Design the front skin of a bench-top bead mill. It covers the electrics and presents the touch screen. Distances run forward from the bulkhead's rear face and up from the bench.

- Bulkhead: its top edge is at 414 mm.
- Lid: when shut, its lip covers the first 39 mm, underside at 421 mm.
- Side plates: their inner faces are 198.5 mm from the middle; they follow your section and carry the skin.
- Base: a tongue reaches 66 mm forward, at heights of 20 to 23 mm.
- Inverter on its bracket: 81 mm forward, at heights of 161 to 307 mm.
- Screen: the glass is 153.4 x 86.4 mm and lies flush, leaning back 25 degrees. Its centre is 91.3 mm forward and 324.2 mm up. The plate behind it is 196 x 106 mm and needs a flat seat, 2.5 mm behind the front of the glass. Four M4 weld studs with 1 mm flanges hold it, 182 x 92 mm apart about the same centre.
- Earth: the electrics run on 230 V, so the skin has its own earth lead. This plugs onto a 6.3 mm weld-on tab inside the foot, 130 mm left of the middle (seen from the front) and 75 mm up.

Fingers press it lightly; cloths with detergent or 70% ethanol wipe it. Yearly number: 300.

The section follows from what lies behind it. At the foot the skin stands 68 mm forward, which leaves 0.5 mm to the base's tongue. A straight front at that distance would run into the inverter and its bracket, which reach 81 mm. So the sheet swings out to a nose above the foot and clears the bracket's lower corner by about 7 mm.

From the nose it leans back at 25 degrees for the screen. Between the bends this face is flat for about 165 mm, so the screen's 106 mm plate seats fully. It rests on the studs' flanges: 1.5 mm of skin and 1 mm of flange make the 2.5 mm that bring the glass flush. The window is 154 x 87 mm, with 0.3 mm round the glass. The top runs level at 416 mm, 5 mm under the lid's lip and just above the bulkhead.

It is one piece of 1.5 mm steel DC01, laser-cut, bent three times and powder-coated. On its outer face the bends have radii of 16 mm at the top and 40 mm at the nose and above the foot. The skin is welded to the side plates, so the window is its only opening. The four studs and the earth tab are welded to its inner face before coating, and masked; the program leaves them out.

CAD program (build123d, mm):

```python
"""Front shell. The bulkhead's rear face is at y = -183, forward is -y, and the bench is at z = 0."""

from math import radians, tan
from build123d import *

WIDTH = 405
FOOT_H = 20
SKIN = 1.5
CHEEK_T = 4
CONSOLE_X = WIDTH / 2 - CHEEK_T
DECK_FRONT = -183
CONSOLE_Z = 416
LEAN = 25
NOSE, KNEE = (-314, 239), (-251, 118)
SHOULDER = (NOSE[0] + (CONSOLE_Z - NOSE[1]) * tan(radians(LEAN)), CONSOLE_Z)
SHELL, SHELL_RADII = [(DECK_FRONT, CONSOLE_Z), SHOULDER, NOSE, KNEE, (KNEE[0], FOOT_H)], [16, 40, 40]
SCREEN_W, SCREEN_H, SCREEN_UP = 154, 87, 94
SCREEN = Pos(0, *NOSE) * Rot(90 - LEAN, 0, 0) * Pos(0, SCREEN_UP)


def strip(corners, t, radii=None):
    """Section of bent sheet: corners and radii lie on one face, the metal to its left."""
    with BuildSketch() as section:
        with BuildLine():
            FilletPolyline(*corners, radius=radii or 2 * t)
            offset(amount=t, side=Side.LEFT)
        make_face()
    return section.sketch


with BuildPart() as shell:
    with BuildSketch(Plane.YZ):
        add(strip(SHELL, SKIN, SHELL_RADII))
    extrude(amount=CONSOLE_X, both=True)
    with BuildSketch(Plane(SCREEN)):
        Rectangle(SCREEN_W, SCREEN_H)
    extrude(amount=2 * SKIN, both=True, mode=Mode.SUBTRACT)

result = shell.part
```
